A hand-posed desk robot needs four of these a year, each linking a shoulder to an elbow. The datum is the centre of a 22 mm ABS shoulder ball inside the body, with an 8.2 mm hole whose floor is 2 mm past the centre. The body's wall is 6.7 mm out, with an 18 mm opening, and the arm should swing at least 30° in it. The elbow's axis lies 41 mm out, square to the arm. There the forearm ends in a flat disc, 9 mm across and 2.8 thick, with a neck 77° wide as seen from the axis; 6.4 mm from the axis the neck thickens to an 8 mm rod. It must bend 100° each way and is held by friction on a coiled spring pin, 2 × 8 mm. With the robot held, 5 N may act 44.8 mm beyond the elbow in any direction.

The forearm's flat disc calls for a fork. It is 12.4 across and 9 wide, with a slot of 3.2 that leaves two cheeks of 2.9. The slot's root is a wedge of 77°, like the forearm's neck, so the elbow stops at (360 − 77 − 77) / 2 = 103° each way.

I print it solid in ABS, lying on edge. The layers then run along rod and cheeks, and no support enters the slot. If a sideways push at the hand fell on one cheek alone, it would give 5 × 48.5 = 243 N mm on a root of about 14 mm³, or 17 MPa. Layers laid along the cheek can bear that.

The rod is 8 mm, which swings about 33° in the opening, and it is welded into the ball. Tapered flanks blend the fork into it. Both cheeks are drilled 2 mm in line for the pin, with a 3.2 countersink to start it.

The model, in CadQuery:

```python
"""Upper arm. The centre of its shoulder ball at the origin, the elbow up z with its pin along y."""

from math import radians, tan
import cadquery as cq

PLAY = 0.2  # the blend is so much wider than the rod where it leaves the cheeks
RUN = 0.4  # across a running fit
LEAD_IN = 0.4
SEAM = 0.2
CORNER = 1
ROD_D = 8
ROD_SEAT = 2  # a rod that is welded into its ball ends so far past the centre
UPPER_ARM = 41
KNUCKLE_D, KNUCKLE_WIDTH, KNUCKLE_ROUND, DIMPLE_D = 12.4, 9, 0.6, 3.2
BLEND_FROM, BLEND_TO, BLEND_END = 4.4, 13, 6  # the cheeks run out into the rod: how far from the elbow, and how wide there
TONGUE_D, TONGUE = 9, 2.8  # smaller than the cheeks, to leave them a broad root
PIN_HOLE = 2
ELBOW_STOP = 103  # until the tongue's neck meets the fork's root


def elbow_room():
    """A disc round the elbow, less a wedge along x. The wedges of fork and tongue meet as the stops."""
    flank = KNUCKLE_D * tan(radians(90 - ELBOW_STOP / 2))
    return (
        cq.Sketch()
        .circle((KNUCKLE_D + RUN) / 2)
        .polygon([(0, 0), (KNUCKLE_D, -flank), (KNUCKLE_D, flank), (0, 0)], mode="s")
    )


elbow = cq.Plane(origin=(0, 0, UPPER_ARM), xDir=(0, 0, -1), normal=(0, -1, 0))

knuckle = (
    cq.Workplane(elbow)
    .cylinder(KNUCKLE_WIDTH, KNUCKLE_D / 2)
    .edges("%CIRCLE")
    .fillet(KNUCKLE_ROUND)
)

blend_root = cq.Sketch().rect(ROD_D + PLAY, KNUCKLE_WIDTH - SEAM).vertices().fillet(CORNER)
blend_end = cq.Sketch().rect(BLEND_END, BLEND_END).vertices().fillet(2 * CORNER)
blend = (
    cq.Workplane("XY", origin=(0, 0, UPPER_ARM - BLEND_TO))
    .placeSketch(blend_end, blend_root.moved(cq.Location((0, 0, BLEND_TO - BLEND_FROM))))
    .loft(ruled=True)
)

rod = (
    cq.Workplane("XY", origin=(0, 0, -ROD_SEAT))
    .circle(ROD_D / 2)
    .extrude(UPPER_ARM + ROD_SEAT)
    .faces("<Z")
    .edges()
    .chamfer(LEAD_IN)
)

slot = (
    cq.Workplane(elbow)
    .workplane(offset=-(TONGUE + RUN) / 2)
    .placeSketch(elbow_room().circle((TONGUE_D + RUN) / 2))
    .extrude(TONGUE + RUN)
)

arm = knuckle.union(blend).union(rod).cut(slot)
for side in ("<Y", ">Y"):
    arm = (
        arm.faces(side)
        .workplane(origin=(0, 0, UPPER_ARM))
        .cskHole(PIN_HOLE, DIMPLE_D, 90, KNUCKLE_WIDTH / 2)
    )

result = arm
```
